Closes the rod end of an electric cylinder; 360 a year.

- Datum: the end face of the cylinder's tube, 60 mm square. The tube has a 50 mm bore and four M6 threads, 18 mm deep, on a 48 mm square.
- A 35 mm rod slides through the middle. It runs in a pressed bush, 39 mm outside and 15 mm long, behind a wiper of 42 mm outside and 4 mm width. The wiper is the outermost piece.
- The bush's inner end lies 3 mm inside the tube.
- At the end of the stroke an elastic ring, 43.5 mm outside and 34.5 mm inside, hits the inner face and the bush with up to 12 kN.
- A joint swings close past the outer end. Beyond 15 mm from the datum, stay within a 52 mm circle; end by 20 mm.
- Dusty rooms, up to 40 °C.

The cap has to line up the rod with the tube and take the stop. I mill it from 6061: tube side in one set-up, so that the spigot and bush seat are true to each other, and the wiper side in a second.

A 49.95 mm spigot, 3 mm long, centres it in the bore. The square part is 14 mm thick. Only a round boss, 50 × 4 mm, goes further out to hold the wiper, so the corners stay clear of the joint.

Between bush and wiper is a ledge 2 mm thick with a 36 mm bore. The bush takes about 4.9 kN of the stop's force, which shears the ledge at 4,900 / (π × 39 × 2) = 20 MPa. Four M6 screws carry 3 kN each, or about 150 MPa. Their heads are sunk 6.2 mm to lie below the face.

The model, in CadQuery:

```python
"""Front cap."""

import cadquery as cq

TUBE_W = 60
TUBE_R = 5
SPIGOT_D = 49.95
TIE_SQUARE = 48
TIES = [(x * TIE_SQUARE / 2, y * TIE_SQUARE / 2) for x in (-1, 1) for y in (-1, 1)]
CAP_H = 14
CAP_SINK = 6.2
BOSS_D = 50
BOSS_H = 4
BOSS_EDGE = 1
CAP_SPIGOT_H, CAP_BORE, BUSH_D, BUSH_L, WIPER_D, WIPER_W = 3, 36, 39, 15, 42, 4
METRIC = {4: (0.7, 4.5, 7.5, 7, 3), 5: (0.8, 5.5, 9.5, 8.5, 4), 6: (1, 6.6, 10.5, 10, 5), 8: (1.25, 9, 15, 13, 5)}
LEAD_IN = 0.5

top = CAP_H + BOSS_H

plate = (
    cq.Workplane("XY")
    .rect(TUBE_W, TUBE_W)
    .extrude(CAP_H)
    .edges("|Z")
    .fillet(TUBE_R)
    .faces(">Z")
    .workplane(origin=(0, 0, CAP_H))
    .pushPoints(TIES)
    .cboreHole(METRIC[6][1], METRIC[6][2], CAP_SINK)
)

boss = (
    cq.Workplane("XY", origin=(0, 0, CAP_H))
    .circle(BOSS_D / 2)
    .extrude(BOSS_H)
    .faces(">Z")
    .chamfer(BOSS_EDGE)
)

spigot = (
    cq.Workplane("XY")
    .circle(SPIGOT_D / 2)
    .extrude(-CAP_SPIGOT_H)
    .faces("<Z")
    .chamfer(LEAD_IN)
)

# Bush seat, bore and wiper seat, from the spigot's tip to the top of the boss
bore = (
    cq.Workplane("XZ")
    .polyline([
        (0, -CAP_SPIGOT_H),
        (BUSH_D / 2 + LEAD_IN, -CAP_SPIGOT_H),
        (BUSH_D / 2, -CAP_SPIGOT_H + LEAD_IN),
        (BUSH_D / 2, -CAP_SPIGOT_H + BUSH_L),
        (CAP_BORE / 2, -CAP_SPIGOT_H + BUSH_L),
        (CAP_BORE / 2, top - WIPER_W),
        (WIPER_D / 2, top - WIPER_W),
        (WIPER_D / 2, top - LEAD_IN),
        (WIPER_D / 2 + LEAD_IN, top),
        (0, top),
    ])
    .close()
    .revolve(360, (0, 0, 0), (0, 1, 0))
)

result = plate.union(boss).union(spigot).cut(bore)
```
